Two track plates enclose a robot's chain, and service holes in them let a fitter push out a chain pin of up to 5.6 mm diameter. Design the closure for one such hole. The plate is 3.2 mm thick there. On the inside, 4 mm pins slide across the hole and must neither catch nor drop in. On the outside, rollers pass 1.7 mm above the plate's surface, in a groove 16.2 mm wide. The closure carries no load but must stay put under vibration, outdoors in the wet, and come out with a hand tool. Yearly need: 96.

A screwed plug comes out with a key and goes back to the same depth. I choose M8 x 0.5: its hole passes a 5.6 mm pin, and the fine pitch gives about four turns in the 2.3 mm of thread that the thin plate allows. A coarse M8 thread would have fewer than two.

The head is 10 mm across and 1.2 mm high, so the rollers pass 0.5 mm over it. Its shoulder sets the depth, and the 3.2 mm shank ends flush with the inner face. A 0.9 mm relief under the head lets the shoulder seat fully. Thread, end and shoulder are turned in one chucking so that they agree.

The 2.5 mm hexagon socket is broached right through. It measures 2.9 mm across its corners, so a 4 mm pin can't drop into it. 303 stainless stands the wet without a coating, and thread locker keeps the plug in.

The part in OpenSCAD (millimetres):

```openscad
// Pin plug. Its end lies flush with the track plate's inner face, and its socket is smaller than the pins that slide over it.

$fn = 96;
eps = 0.01;

FLOOR_T = 3.2;
PIN_PLUG = 8;  // closes a hole over the chain's line at each corner, through which a holder's pin or a pin of the chain is pushed out
PIN_PLUG_HEAD = [10, 1.2];  // the guide rollers pass 0.5 over it
PIN_PLUG_RELIEF = [7.3, 0.9];
PIN_PLUG_KEY = 2.5;
edge = 0.3;

module hexagon(flats, z, length) {
    translate([0, 0, z])
        cylinder(r = flats / 2 / cos(30), h = length, $fn = 6);
}

// Revolves corners (diameter, z) about z.
module turn(profile) {
    rotate_extrude()
        polygon([for (p = profile) [p[0] / 2, p[1]]]);
}

difference() {
    turn([
        [0, -PIN_PLUG_HEAD[1]],
        [PIN_PLUG_HEAD[0], -PIN_PLUG_HEAD[1]],
        [PIN_PLUG_HEAD[0], 0],
        [PIN_PLUG_RELIEF[0], 0],
        PIN_PLUG_RELIEF,
        [PIN_PLUG, PIN_PLUG_RELIEF[1]],
        [PIN_PLUG, FLOOR_T - edge],
        [PIN_PLUG - 2 * edge, FLOOR_T],
        [0, FLOOR_T]
    ]);
    hexagon(PIN_PLUG_KEY, -PIN_PLUG_HEAD[1] - eps, PIN_PLUG_HEAD[1] + FLOOR_T + 2 * eps);
}
```
